Eighteen servos a year must each be fixed by the case to the inside of a turning tube. Your part makes that link.

Datum: the middle of the servo's axis, z along it. The case runs from x = -10 to 30, is 20 mm wide, and has its ends at z = ±20. Each end has M2 threads, 6 mm deep, at x = 13 and 27, y = ±7. Discs 20 mm across turn on the axis, close over both ends, and a fixed fork begins at z = ±25.5.

The tube's inner pad is at x = 37, in a channel 20.6 mm wide. M3 screws come through it on a 9.9 mm square about the axis of x, and need threads in your part.

The leg tilts the servo with up to 4 N m about y, and torque peaks at 2 N m. The part slides over the case from the +x end.

Tilt of 4 N m goes through a narrow web with four thread holes in it, and that decides the sheet. Each row of 4.2 mm holes for clinch nuts leaves 11.6 mm of metal and carries up to 2 N m. In 2 mm sheet that is some 260 MPa, past the yield of 5052-H32 near 190. In 3 mm it is 115 MPa.

The bracket is a U, 20 mm wide, cut by laser and bent. The four M2 holes at x = 27 are drilled after bending: their edges lie 2.9 mm from the bend, where 3 mm sheet wants 6 mm, and cut beforehand they would be pulled out of round. Its arms are 40.2 mm apart: 0.2 mm of play lets it slide over the case, and the screws then close it.

All eight M2 holes are used, because two screws an arm would slip under the tilt. The arms start at x = 10 and are cut back to an 11 mm radius round the axis, which clears the discs by 1 mm. Their outer faces, at z = ±23.1, leave 2.4 mm to the fork for the screw heads. Each arm also has an 8 mm hole at x = 20.

CAD program (CadQuery, mm):

```python
"""Case bracket."""

import math
import cadquery as cq

CASE_H = 40
CASE_SCREW_X = (13, 27)
CASE_SCREW_Y = 7
HORN_CIRCLE = 14
BRACKET_W = 20
CASE_SHEET = 3  # for the web, which the clinch nuts' holes weaken
CASE_PLAY = 0.2  # between the case bracket's arms and the case, until their screws are tight
CASE_WEB_X, CASE_ARM_X, CASE_ARM_R, CASE_ARM_NOTCH = 37, 10, 2, 11
BRACKET_BORE, CASE_BORE_X = 8, 20
CLINCH_HOLE = 4.2
M2_CLEAR = 2.2
PAD_PITCH = HORN_CIRCLE / math.sqrt(2)
CASE_SPAN = CASE_H + CASE_PLAY
PAD_HOLES = [(y * PAD_PITCH / 2, z * PAD_PITCH / 2) for y in (-1, 1) for z in (-1, 1)]
CASE_HOLES = [(x, y) for x in CASE_SCREW_X for y in (-CASE_SCREW_Y, CASE_SCREW_Y)]


def channel(web_x, span, reach, sheet):
    """A U of sheet seen along y: the web's outside at web_x, the arms span apart and ending at x = reach."""
    start = cq.Workplane("XY", origin=(reach, 0, 0))
    outside = (
        start.box(web_x - reach, BRACKET_W, span + 2 * sheet, centered=(False, True, True))
        .edges("|Y and >X")
        .fillet(2 * sheet)
    )
    inside = (
        start.box(web_x - sheet - reach, BRACKET_W, span, centered=(False, True, True))
        .edges("|Y and >X")
        .fillet(sheet)
    )
    return outside.cut(inside)


arm_cuts = (
    cq.Workplane("XY")
    .circle(CASE_ARM_NOTCH)
    .pushPoints([(CASE_BORE_X, 0)])
    .circle(BRACKET_BORE / 2)
    .pushPoints(CASE_HOLES)
    .circle(M2_CLEAR / 2)
    .extrude(CASE_H, both=True)
)

bracket = (
    channel(CASE_WEB_X, CASE_SPAN, CASE_ARM_X, CASE_SHEET)
    .edges("|Z and <X")
    .fillet(CASE_ARM_R)
    .cut(arm_cuts)
    .copyWorkplane(cq.Workplane("YZ", origin=(CASE_WEB_X, 0, 0)))
    .pushPoints(PAD_HOLES)
    .hole(CLINCH_HOLE, CASE_SHEET)
)

result = bracket
```
